A crank drives the displacers of a helium refrigerator up and down. This part turns the circling of the crank pin into the straight stroke of two rods.

- Crank: 12.5 mm throw, 72 turns a minute. Its pin carries a ball bearing 19 mm across and 6 mm wide.
- Rods: one up, one down, on a common axis through the part's centre, with their shoulders 22 mm from it. Each ends in an 8 mm stud: a 5.49 mm ground pilot 2.5 mm long, then M5. Both run in close guides.
- Force: 150 N at mid-stroke, 210 N at most, in both directions.
- Room: an upright slot with round ends, 62 mm wide and 72 mm high, centred on the crankshaft. From the bearing's mid-plane, 4.4 mm is free on one side and 5 mm on the other.
- Dry helium; 15,000 hours.
- 400 a year.

The bearing rolls along a cross slot, so the stroke is exactly twice the throw. It travels 25 mm and is 19 mm wide, which makes 44 mm; a slot 45.5 mm long leaves 0.75 mm at each end. The width of 19.06 mm lets the bearing touch one flank at a time and keeps the knock at reversal small.

At 210 N the line contact reaches about 360 MPa (0.418 × √(210 × 206,000 / (6 × 9.5))), for 65 million turns. I therefore mill the part from O1 tool steel, harden it along the slot and jig-grind the flanks.

A plain rectangle would strike the round ends of the room: at full stroke its corners would be 39.7 mm from the arc's centre, where 31 mm is free. Sloped shoulders keep about 0.8 mm clear.

The 8 mm thickness covers the bearing and leaves 0.4 and 1 mm beside it. Each M5 thread begins behind a 5.5 mm pilot hole. Both pilot holes are ground on one axis, because threads alone would not line up the rods.

The part in build123d (millimetres):

```python
"""Yoke, drawn lying flat about its centre: Y is up, along the rods, and Z runs along the crankshaft."""

from build123d import *

UP = (Align.CENTER, Align.CENTER, Align.MIN)


def mirrored(half):
    return half + [(u, -v, *r) for u, v, *r in reversed(half)]


YOKE_T, YOKE_H, SLOT_W, SLOT_L, STUD_L = 8, 22, 19.06, 45.5, 8
PILOT_D = 5.5
PILOT_L = 2.5
STUD_HOLE = STUD_L + 2.5
YOKE = mirrored([(-26.5, 7, 4), (-7, YOKE_H, 3), (7, YOKE_H, 3), (26.5, 7, 4)])


def outline(corners):
    """A face through corners (u, v) or (u, v, radius)."""
    with BuildSketch() as sketch:
        Polygon(*[c[:2] for c in corners], align=None)
        for u, v, *r in corners:
            if r:
                fillet(sketch.vertices().sort_by_distance((u, v, 0))[0], r[0])
    return sketch.sketch


def drill(spots, d, start, end, plane=Plane.XY):
    """Holes at the spots of a plane, between two heights over it."""
    with Locations(*[plane.location * Pos(u, v, min(start, end)) for u, v in spots]):
        Cylinder(d / 2, abs(end - start), align=UP, mode=Mode.SUBTRACT)


CENTRE = [(0, 0)]

with BuildPart() as part:
    with BuildSketch():
        add(outline(YOKE))
        SlotOverall(SLOT_L, SLOT_W, mode=Mode.SUBTRACT)
    extrude(amount=YOKE_T / 2, both=True)
    for side in (1, -1):
        for d, depth in ((5, STUD_HOLE), (PILOT_D, PILOT_L + 0.3)):
            drill(CENTRE, d, side * YOKE_H, side * (YOKE_H - depth), Plane.XZ)

result = part.part
```
